Design the mount at the end of a drone's arm. Datum: the rotor's axis at the height of the arm tube's axis; x points outward, z up.

The arm is a 16 mm carbon tube that ends at x = -47.5, with a 3.2 mm hole in its top at x = -64. Two 2.4 mm power leads and a 1.4 mm signal lead come out of its end and run to the speed controller. A separate lower cap closes round the tube, with M2.5 bolts at x = -70 and -58, y = ±12.5. Above, a 2 mm motor plate rests at z = 8, with 2.7 mm holes at (±26, ±9). Screw heads 1.7 mm high hang under it, within 15.4 mm of the rotor's axis. Below, a speed controller of 62 x 26 x 9 mm lies against z = 0, centred on x = 4, held by a 2.5 mm cable tie.

The rotor lifts 15 N and twists with 0.3 N m. It must stand upright without adjustment. Dry outdoor use; 12,000 a year.

One moulding in glass-filled nylon combines the upper half of the tube clamp, a neck and a tray 8 mm high and 52 mm wide. At 12,000 a year a two-plate mould without slides is worth having, so everything draws up or down, with 2° of draft outside.

A 3 mm pip, 1.2 mm high, drops into the tube's hole and sets the rotor upright. The tray is hollow from below, with 2 mm walls. In its middle a 33 mm well, open at the top, takes the motor's screw heads; its 2 mm floor keeps them off the speed controller. Two slots at y = ±14 let the tie through.

Four bosses hold M2.5 heat-set inserts, because the motor plate comes off for service. Their holes are 3.2 mm, about the size that the insert's maker gives. At 3.5 mm, the inserts' own diameter, the knurls would have nothing to melt into, and the rotor could pull free. The neck is weakest at x = -53, where the collar ends and the bore is still 16 mm wide. The cap's bolts lie further in, so the upper half ring bends alone there, with a modulus of about 78 mm³: 15 x 53 / 78 = 10.2 MPa, so knocks matter more than thrust.

The part in CadQuery (millimetres):

```python
"""Motor housing."""

import math
import cadquery as cq

TUBE_D = 16
CLEAR = {2: 2.2, 2.5: 2.7, 3: 3.2, 4: 4.3}  # clearance holes, ISO 273 fine
INSERT = {2.5: (3.5, 4), 3: (4, 6), 4: (5, 6)}  # heat-set inserts: diameter, length
INSERT_BITE = 0.3  # an insert's hole is this much narrower, so that the knurls melt in
TUBE_TO = 300
MOTOR_R = 347.5
TUBE_END = TUBE_TO - MOTOR_R
COLLAR_FROM, COLLAR_TO, COLLAR_D = -75, -53, 23
NECK_D = 20
NECK_TO = -33
COLLAR_BOLTS = [(x, y) for x in (-70, -58) for y in (-12.5, 12.5)]
EAR_H = 4
COLLAR_EAR = 8.4
PIP_X, PIP_D, PIP_H = -64, 3, 1.2  # enters the tube and sets the rotor upright
TRAY_HALF = [(-40, 9), (-12, 26), (12, 26), (38, 10)]
TRAY_H, TRAY_WALL, TRAY_WELL_D, DRAFT = 8, 2, 33, 2  # wall and well
PLATE_BOLTS = [(x, y) for x in (-26, 26) for y in (-9, 9)]
BOSS_D, BOSS_H = 7, 6  # for the inserts
ESC_SIZE = (62, 26, 9)
TIE_W = 2.5
TIE_T = 1


def lean(angle):
    return math.tan(math.radians(angle))


def cones(points, z, bottom_r, top_r, height):
    """Upright cones that stand at height z."""
    cone = cq.Solid.makeCone(bottom_r, top_r, height)
    return (
        cq.Workplane("XY", origin=(0, 0, z))
        .pushPoints(points)
        .eachpoint(lambda loc: cone.moved(loc), True)
    )


TRAY = [*[(x, -y) for x, y in TRAY_HALF], *reversed(TRAY_HALF)]
TRAY_R = 4


def tray(inset, height):
    """The drafted tray with rounded corners, or its inside."""
    return (
        cq.Workplane("XY")
        .polyline(TRAY)
        .close()
        .offset2D(-TRAY_R)
        .offset2D(TRAY_R - inset)
        .extrude(height, taper=DRAFT)
    )


def half_collar(neck_to):
    """The outside of a half collar with its neck and bolt ears, drafted from z = 0."""
    (x0, _), (x1, y1) = COLLAR_BOLTS[0], COLLAR_BOLTS[-1]
    ears = cq.Sketch().rect(x1 - x0 + COLLAR_EAR, 2 * y1 + COLLAR_EAR).vertices().fillet(3)
    half = (
        cq.Workplane("XY", origin=((x0 + x1) / 2, 0, 0))
        .placeSketch(ears)
        .extrude(EAR_H, taper=DRAFT)
    )
    for diameter, start, end in (
        (COLLAR_D + 2, COLLAR_FROM, COLLAR_FROM + 2.5),
        (COLLAR_D, COLLAR_FROM + 1, COLLAR_TO),
        (NECK_D, COLLAR_TO - 2, neck_to),
    ):
        side = (
            cq.Workplane("XZ")
            .polyline([
                (start, 0),
                (end, 0),
                (end - lean(DRAFT) * diameter, diameter),
                (start + lean(DRAFT) * diameter, diameter),
            ])
            .close()
            .extrude(diameter, both=True)
        )
        rod = cq.Workplane("YZ", origin=(start, 0, 0)).circle(diameter / 2).extrude(end - start)
        half = half.union(rod.intersect(side))
    return half.cut(cones(COLLAR_BOLTS, EAR_H, 3, 3.3, TRAY_H))  # room for the heads


def tube_seat(neck_to):
    """The room for the tube, with the shoulder that it stops on and the way for its leads."""
    r = TUBE_D / 2
    return (
        cq.Workplane("XY")
        .polyline([
            (COLLAR_FROM - 6, 0),
            (COLLAR_FROM - 1, r + 1),
            (COLLAR_FROM + 1, r),
            (TUBE_END, r),
            (TUBE_END + 1, r - 0.6),
            (neck_to, r - 0.6),
            (neck_to + 2, r - 2.5),
            (neck_to + 3, 0),
        ])
        .close()
        .revolve(360, (0, 0, 0), (1, 0, 0))
    )


def housing_room():
    """The hollow under the motor housing's deck, round its well and bosses."""
    well_r = TRAY_WELL_D / 2 + TRAY_WALL
    pip = (
        cq.Workplane("XY", origin=(PIP_X, 0, TUBE_D / 2 - PIP_H))
        .circle(PIP_D / 2)
        .extrude(TRAY_H)
    )
    return (
        tray(TRAY_WALL, TRAY_H - TRAY_WALL)
        .cut(cones([(0, 0)], 0, well_r, well_r + 0.3, TRAY_H))
        .faces(">Z")
        .edges()
        .fillet(0.8)
        .cut(cones(PLATE_BOLTS, TRAY_H - BOSS_H, BOSS_D / 2, BOSS_D / 2 + 0.2, BOSS_H))
        .union(tube_seat(NECK_TO - 5))
        .cut(pip)
    )


housing = tray(0, TRAY_H).union(half_collar(NECK_TO)).cut(housing_room())

# well for the motor's screws
housing = housing.cut(cones([(0, 0)], TRAY_WALL, TRAY_WELL_D / 2, TRAY_WELL_D / 2 + 0.3, TRAY_H))

# slots for the cable tie
housing = housing.cut(
    cq.Workplane("XY")
    .rarray(1, ESC_SIZE[1] + 2 * TIE_T, 1, 2)
    .box(TIE_W + 1.5, 2 * TIE_T, 2 * TRAY_WALL)
)

housing = housing.cut(
    cq.Workplane("XY")
    .pushPoints(COLLAR_BOLTS + PLATE_BOLTS)
    .circle(CLEAR[2.5] / 2)
    .extrude(TRAY_H, both=True)
)
housing = housing.cut(
    cq.Workplane("XY", origin=(0, 0, TRAY_H))
    .pushPoints(PLATE_BOLTS)
    .circle((INSERT[2.5][0] - INSERT_BITE) / 2)
    .extrude(-(INSERT[2.5][1] + 0.5))
)

result = housing
```
